This rail closes one end of a welded machine stand and carries an upright that drilling forces pull upwards.

Measure from the rail's rear end and its top face.
- Two long rails, 50 mm wide and 80 mm high, butt against its inner side at 0 to 50 and 405 to 455 mm, tops flush.
- A steel pad 50 x 150 mm is welded on top, centred at 90.6 mm.
- Worst load on the pad: 8.35 kN upwards, acting 204.9 mm from the rear end.
- A 25 mm plywood top lies on the rail. One M8 x 110 countersunk bolt, flush with the plywood, holds it at 415 mm; its nut is 6.8 mm high and sits below.
- Tightening that bolt must not crush the rail. A loose tube, 14 mm outside and 9 mm bore, may be cut to suit.
- Indoor workshop; 20 a year.

Bending decides the section. The front long rail holds back 8.35 x 179.9 / 405 = 3.7 kN, which makes 981 N m at the pad's front edge. A 50 x 70 x 3 mm box section has a modulus of about 12,600 mm³, so the stress is 78 MPa, a third of S235's yield. The 50 mm width matches the pad.

The rail is 70 mm high, not 80 like its neighbours, because of the bolt. Plywood and rail take 95 mm, leaving 15 mm for the nut. An 80 mm rail would leave 5 mm, less than the nut's height.

The top wall has a 9 mm hole and the bottom wall a 14.2 mm one. The tube goes in from below and stops under the top wall, so the bolt squeezes the tube and not the box. Sawn square to 455 mm and drilled, the rail is ready to weld and is painted with the stand.

CAD program (CadQuery, mm):

```python
"""End rail. z runs forward from its rear end, y points up, and its top face lies at y = 35."""

import cadquery as cq

CLEAR = {3: 3.4, 4: 4.5, 5: 5.5, 6: 6.6, 8: 9.0, 10: 11.0, 12: 13.5}
STAND_FRONT, STAND_BACK = -320, 135
RAIL_W = 50
END_RAIL_H = 70
RAIL_WALL = 3
RAIL_R = 6
TOP_BOLT_Y = -280
TOP_SLEEVE, SLEEVE_PLAY = (9, 14, END_RAIL_H - RAIL_WALL), 0.2  # keeps a bolt from crushing the end rail: bore, outside and length


def rounded_bar(w, h, length, r):
    """A solid bar along z from 0, with rounded long edges; w lies along x."""
    return cq.Workplane("XY").rect(w, h).extrude(length).edges("|Z").fillet(r)


length = STAND_BACK - STAND_FRONT
bolt_z = STAND_BACK - TOP_BOLT_Y

part = rounded_bar(RAIL_W, END_RAIL_H, length, RAIL_R).cut(
    rounded_bar(RAIL_W - 2 * RAIL_WALL, END_RAIL_H - 2 * RAIL_WALL, length, RAIL_R - RAIL_WALL)
)

bolt_hole = (
    cq.Workplane("XZ", origin=(0, END_RAIL_H / 2, bolt_z))
    .circle(CLEAR[8] / 2)
    .extrude(END_RAIL_H)
)
sleeve_hole = (
    cq.Workplane("XZ", origin=(0, -END_RAIL_H / 2, bolt_z))
    .circle((TOP_SLEEVE[1] + SLEEVE_PLAY) / 2)
    .extrude(-RAIL_WALL)
)

result = part.cut(bolt_hole).cut(sleeve_hole)
```
